- A lid over the opening through which a fitter changes a robot's two backup cells, perhaps once in a few years, standing behind the machine with a hex key.
- It lies on a flat steel plate, over an opening of 72 × 58. Datum: the opening's middle.
- The plate has M4 threads at (±43, ±30).
- A connector's flange begins 62 to one side of the middle, and its plug needs hand room.
- Splash water and dust outside (IP54), a circuit board inside.
- No load except a boot or a dropped tool.
- 1,500 needed yearly.

Nothing here asks for more than a flat plate, so it is laser-cut from S235 and powder-coated, with no bends and no machining.

The outline is 100 × 74. That laps the opening by 14 at the sides and 8 above and below, which gives a continuous band for a seal, and the edge still stops 12 short of the connector. Corners have a radius of 6 so that they don't catch sleeves.

At 4 thick it stays flat between screws 86 apart and shrugs off a kick; thin sheet would bow there and let water in. The four holes are 4.5 for M4, cut in the same pass. The hole pattern is symmetrical, so the lid fits either way up and either face out.

CAD program (build123d, mm):

```python
"""Battery hatch."""

import math
from collections import namedtuple
from build123d import *

LEAD_IN = 0.8
PITCH = {3: 0.5, 4: 0.7, 5: 0.8, 6: 1, 8: 1.25, 10: 1.5, 12: 1.75, 16: 2, 20: 2.5}
CLEARANCE = {3: 3.4, 4: 4.5, 5: 5.5, 6: 6.6, 8: 9, 10: 11, 12: 13.5, 16: 17.5, 20: 22}


def polar(r, angle):
    return r * math.cos(math.radians(angle)), r * math.sin(math.radians(angle))


def ring(circle, count, start=0.0, skip=()):
    return [polar(circle / 2, start + 360 * k / count) for k in range(count) if k not in skip]


def corners(x, y):
    return [(x, y), (-x, y), (-x, -y), (x, -y)]


DOG_L = 177
DOG_W = 46
DOG_T = 60
DOG_HEEL = 32
DOG_PIN = 28
DOG_PIN_SEAT = 30
BRIDGE_T = 20
PLATE_L, PLATE_W, PLATE_T, PLATE_X = 1010, 800, 30, -85
ANCHORS = [(PLATE_X + 455 * i, 355 * j) for i in (-1, 0, 1) for j in (-1, 1)]
FOOT_BOLTS = corners(190, 238) + corners(255, 226)
FOOT_DOWELS = [(268, 170), (268, -170)]  # a round dowel and a diamond pin.
Clamp = namedtuple("Clamp", "d width length height screws")
TRUNK_CLAMP = Clamp(27, 30, 71, 58, [(0, -26), (0, 26)])
HARNESS_CLAMP = TRUNK_CLAMP._replace(d=23)
GLAND_SCREWS = [(-38, 0), (38, 0)]
GUIDE_POSTS = [(-150, 420), (-150, 660), (-112, 805)]
WAYS = {"+X": ((1, 0, 0), (0, 1, 0)), "-X": ((-1, 0, 0), (0, 1, 0)), "+Y": ((0, 1, 0), (1, 0, 0)), "-Y": ((0, -1, 0), (1, 0, 0)), "+Z": ((0, 0, 1), (1, 0, 0)), "-Z": ((0, 0, -1), (1, 0, 0))}


def facing(way, x=0.0, y=0.0, z=0.0):
    """The place of a face that looks that way."""
    return Plane((x, y, z), x_dir=WAYS[way][1], z_dir=WAYS[way][0]).location


def spun(points, at=Location()):
    """A solid of revolution about z through corners (r, z), or (r, z, radius) where one is rounded."""
    with BuildPart() as part:
        with BuildSketch(Plane.XZ) as sketch:
            with BuildLine():
                Polyline([p[:2] for p in points], close=True)
            make_face()
            for r, z, radius in (p for p in points if len(p) == 3):
                fillet(sketch.vertices().sort_by_distance((r, z, 0))[0], radius)
        revolve(axis=Axis.Z)
    return at * part.part


def rod(d, z0, z1, at=Location(), bore=0):
    return spun([(bore / 2, z0), (d / 2, z0), (d / 2, z1), (bore / 2, z1)], at)


def both_sides(points):
    """An outline that is symmetric about the x axis, from its corners on the +y side."""
    return [*points, *((x, -y, *rest) for x, y, *rest in points[::-1])]


Seat = namedtuple("Seat", "at d height inner fit free reach points", defaults=(0, False, False, 0, ((0, 0),)))
Flat = namedtuple("Flat", "at w h height")
Rim = namedtuple("Rim", "at d keep height behind", defaults=(False,))  # a ring face round what is kept; behind: on a flange's far side
Port = namedtuple("Port", "at points length thread", defaults=(11,))  # a grease or fixture hole, closed by a taper plug M10 x 1
Slot = namedtuple("Slot", "at length w height")
Tapped = namedtuple("Tapped", "at points size depth drilled reach", defaults=(0, 0))
DRILL_POINT = math.tan(math.radians(20)) / 2
Drilled = namedtuple("Drilled", "at points d depth reamed reach point", defaults=(False, 0, DRILL_POINT))


def drill_depth(hole):
    return hole.drilled or hole.depth + 3 * PITCH[hole.size]


def cutter(cut):
    """The room that a feature takes out, one solid for each of its places."""
    if isinstance(cut, Flat):
        return [cut.at * Solid.make_box(cut.w, cut.h, cut.height, Plane((-cut.w / 2, -cut.h / 2, 0)))]
    if isinstance(cut, Slot):
        with BuildPart() as slot:
            with BuildSketch():
                SlotOverall(cut.length, cut.w)
            extrude(amount=cut.height)
        return [cut.at * slot.part]
    if isinstance(cut, Rim):
        return [rod(cut.d, 0, cut.height, cut.at, cut.keep)]
    if isinstance(cut, Port):
        tool = spun([(0, 3), (5, 3), (5, -cut.thread), (4.5, -cut.thread), (4.5, -cut.length), (0, -cut.length - 9 * DRILL_POINT)])
    elif isinstance(cut, Seat):
        r, h = cut.d / 2, cut.height
        mouth = [(r, h - LEAD_IN), (r + LEAD_IN + 0.2, h + 0.2), (0, h + 0.2)] if cut.fit else [(r, h), (0, h)]
        tool = spun([(0, 0), (r, 0), *mouth])
    elif isinstance(cut, Tapped):
        r, core, deep = cut.size / 2, (cut.size - PITCH[cut.size]) / 2, drill_depth(cut)
        tool = spun([(0, 0.1), (r, 0.1), (r, -cut.depth), (core, -cut.depth), (core, -deep), (0, -deep - 2 * core * DRILL_POINT)])
    else:
        tool = spun([(0, 0.1), (cut.d / 2, 0.1), (cut.d / 2, -cut.depth), (0, -cut.depth - cut.d * cut.point)])
    return [cut.at * Pos(x, y) * tool for x, y in cut.points]


def machine(cuts):
    """Cuts the features out of the part that is being built: faces and seats in turn, then all holes."""
    for cut in cuts:
        if isinstance(cut, (Seat, Flat, Rim, Slot)):
            add(cutter(cut), mode=Mode.SUBTRACT, clean=False)
    holes = [tool for cut in cuts if isinstance(cut, (Tapped, Drilled, Port)) for tool in cutter(cut)]
    if holes:
        add(holes, mode=Mode.SUBTRACT, clean=False)


def up(height):
    return Pos(0, 0, height)


PANEL_SCREWS = [(x, y) for x in (-140, -20, 140) for y in (-68, 68)]
GLAND_PLATE_SCREWS = [(x, y) for x in (-116, 116) for y in (-44, 4)]
BRIDGE_SCREWS = [(x, y) for x in (-30, 0) for y in (-62, 62)]
TRUNK_PLATE_SCREWS = [(-236, 485), (-218, 556)]
TRUNK_TOP = 510
FLANGE_DOWEL = [(62.5, 0)]
ISO_HOLES = ring(125, 6, 30)  # ISO 9409-1-125-6-M10
Plate = namedtuple("Plate", "t outline r holes windows cuts", defaults=((), (), ()))
WINDOW_R = 2
Inlet = namedtuple("Inlet", "at length screws window")
POWER_INLET, ENCODER_INLET = INLETS = Inlet((62, 33), 140, corners(65, 16), (112, 35)), Inlet((32, -33), 80, corners(35, 16), (52, 35))
PANEL_T = 4
GLAND_PLATE_T = 5
BOARD_Y, PANEL_BULKHEADS, BULKHEAD_HOLE = -70, [(90, -38), (119, -16)], 20.5
BOARD_SCREWS = corners(55, 43)
HATCH, HATCH_SCREWS = (72, 58), corners(43, 30)
GUIDE_T = 5
GUIDE_CLAMPS = [Pos(x, z, GUIDE_T) * Rot(0, 0, 95) for x, z in ((6, 310), (-8, 570), (-42, 850))]
ADAPTER_T, HEAD_SCREWS = 20, corners(50, 110)
TRUNK_PLATE_T = 8
PLATES = {
    "Floor plate": Plate(PLATE_T, [(PLATE_X + x, y) for x, y in corners(PLATE_L / 2, PLATE_W / 2)], 12, cuts=[
        Drilled(up(PLATE_T), ANCHORS, 22, PLATE_T + 2), Tapped(up(PLATE_T), FOOT_BOLTS, 20, PLATE_T + 6), Drilled(up(PLATE_T), FOOT_DOWELS, 12, PLATE_T + 2, reamed=True)]),
    "Connector plate": Plate(PANEL_T, corners(152, 79), 10, [*((x, y, CLEARANCE[5]) for x, y in PANEL_SCREWS), *((BOARD_Y + x, y, 4.2) for x, y in BOARD_SCREWS), *((x, y, BULKHEAD_HOLE) for x, y in PANEL_BULKHEADS)],
                             [*((*inlet.at, *inlet.window) for inlet in INLETS), (BOARD_Y, 0, *HATCH)],
                             [*(Tapped(Pos(*inlet.at, PANEL_T), inlet.screws, 4, 6) for inlet in INLETS), Tapped(Pos(BOARD_Y, 0, PANEL_T), HATCH_SCREWS, 4, 6)]),
    "Battery hatch": Plate(PANEL_T, corners(50, 37), 6, [(x, y, CLEARANCE[4]) for x, y in HATCH_SCREWS]),
    "Gland plate": Plate(GLAND_PLATE_T, [(x, y - 3) for x, y in corners(126, 51)], 8, [(0, 0, 56), *((x, y, CLEARANCE[6]) for x, y in GLAND_PLATE_SCREWS)],
                         cuts=[Tapped(up(GLAND_PLATE_T), GLAND_SCREWS, 5, GLAND_PLATE_T + 2)]),
    "Harness guide": Plate(GUIDE_T, [(48, 275), (30, 600), (-4, 885), (-80, 885), (-138, 806), (-70, 745), (-172, 680), (-172, 640), (-48, 600), (-42, 480), (-172, 440), (-172, 400), (-36, 345), (-32, 275)], 10,
                           [(x, z, CLEARANCE[10]) for x, z in GUIDE_POSTS], cuts=[Tapped(at, HARNESS_CLAMP.screws, 6, GUIDE_T + 2) for at in GUIDE_CLAMPS]),
    "Trunk plate": Plate(TRUNK_PLATE_T, [(42, TRUNK_TOP - 26), (42, TRUNK_TOP + 16), (-60, TRUNK_TOP + 16), (-230, 578), (-256, 468)], 10, [(x, z, CLEARANCE[8]) for x, z in TRUNK_PLATE_SCREWS],
                         cuts=[Tapped(up(TRUNK_PLATE_T), [(x, TRUNK_TOP) for _, x in TRUNK_CLAMP.screws], 6, TRUNK_PLATE_T + 2)]),
    "Swivel dog": Plate(DOG_T, both_sides([(DOG_L, DOG_W / 2), (44, DOG_W / 2), (14, DOG_HEEL), (-14, DOG_HEEL), (-DOG_HEEL, 14)]), 6, cuts=[Drilled(up(DOG_T), [(0, 0)], DOG_PIN + 0.5, DOG_T + 1)]),
    "Dog bridge": Plate(BRIDGE_T, both_sides([(34, 26), (16, 80), (-46, 80)]), 10, cuts=[Drilled(up(BRIDGE_T), BRIDGE_SCREWS, CLEARANCE[12], BRIDGE_T + 1), Drilled(up(BRIDGE_T), [(0, 0)], DOG_PIN_SEAT, BRIDGE_T + 10, reamed=True)]),
    "Head adapter": Plate(ADAPTER_T, corners(118, 124), 10, cuts=[
        Seat(facing("+Z", z=ADAPTER_T - 11), 18, 11, points=ISO_HOLES), Drilled(facing("+Z", z=ADAPTER_T), ISO_HOLES, CLEARANCE[10], ADAPTER_T + 1), Drilled(facing("+Z", z=ADAPTER_T), HEAD_SCREWS, CLEARANCE[8], ADAPTER_T + 1),
        Drilled(facing("+Z", z=ADAPTER_T), FLANGE_DOWEL, 10, ADAPTER_T + 1, reamed=True)]),
}


def plate_sketch(plate):
    with BuildSketch() as sketch:
        with BuildLine():
            Polyline(plate.outline, close=True)
        make_face()
        if plate.r:
            fillet(sketch.vertices(), plate.r)
        for x, y, d in plate.holes:
            with Locations((x, y)):
                Circle(d / 2, mode=Mode.SUBTRACT)
        for x, y, w, h in plate.windows:
            with Locations((x, y)):
                RectangleRounded(w, h, WINDOW_R, mode=Mode.SUBTRACT)
    return sketch.sketch


plate = PLATES["Battery hatch"]

with BuildPart() as part:
    extrude(plate_sketch(plate), amount=plate.t, dir=(0, 0, 1))
    machine(plate.cuts)

result = part.part
```
